The fixed ends of two lifting chains need a holder at the top of a truck's mast. Distances run rearward from the front face of a 20 mm thick cross plate, whose top edge carries the holder. A ledge level with that edge reaches 40 mm forward. The chains' M16 anchor bolts stand 40 mm back and 130 mm to each side of the middle, and pull upward with 5.9 kN each. A 63 mm lift cylinder rises through the same place, centred 90 mm back, and its top needs steadying. The holder must come off for work on the mast. Yearly need: 60.

The chains pull up behind the cross plate, so they try to tip the holder forward over its front edge. A flat S355 plate, 380 x 150 x 20 mm, reaches to the end of the ledge and bears there. That puts the screws 50 mm from the tipping edge and the chains 80, so the screws take 1.6 times the pull: 18.9 kN, or 3.1 kN for each of six M10.

The screws stand in one row along the middle of the cross plate's edge. In that row the plate bends under 11.8 kN x 30 mm, which is 17 MPa between the holes.

A 64 mm round recess, open to the rear, steadies the cylinder with 0.5 mm of play at the front and sides and lets the plate slide in from the front. Outline and holes are cut and drilled flat.

The model, in OpenSCAD:

```openscad
// Anchor shelf.

$fn = 96;

SIDES = [-1, 1];
CLEAR_10 = 11;
CLEAR_16 = 17.5;
TIE_T = 20;
RAM_Y = 90;
RAM_D = 63;
CHAIN_X = 130;
CHAIN_R = 60;
SHEAVE_Y = 100;
SHELF_HALF = 190;
SHELF_T = 20;
SHELF_DEEP = 110;
SHELF_SCREWS = [-165, -95, -55, 55, 95, 165];
LEDGE_W = 40;  // the shelf's front edge bears on it, so that its screws take 1.6 times the chains' pull
eps = 0.01;

module block(x0, x1, y0, y1, radius = 0) {
    offset(r = radius)
        offset(delta = -radius)
            translate([x0, y0])
                square([x1 - x0, y1 - y0]);
}

module rounds(d, spots = [[0, 0]]) {
    for (p = spots)
        translate(p)
            circle(d = d);
}

module shelf() {
    linear_extrude(SHELF_T)
        difference() {
            block(-SHELF_HALF, SHELF_HALF, -LEDGE_W, SHELF_DEEP, 10);

            // steadies the cylinder
            block(-RAM_D / 2 - 0.5, RAM_D / 2 + 0.5, RAM_Y, SHELF_DEEP + eps);
            rounds(RAM_D + 1, [[0, RAM_Y]]);

            rounds(CLEAR_10, [for (x = SHELF_SCREWS) [x, TIE_T / 2]]);
            rounds(CLEAR_16, [for (s = SIDES) [s * CHAIN_X, SHEAVE_Y - CHAIN_R]]);
        }
}

shelf();
```
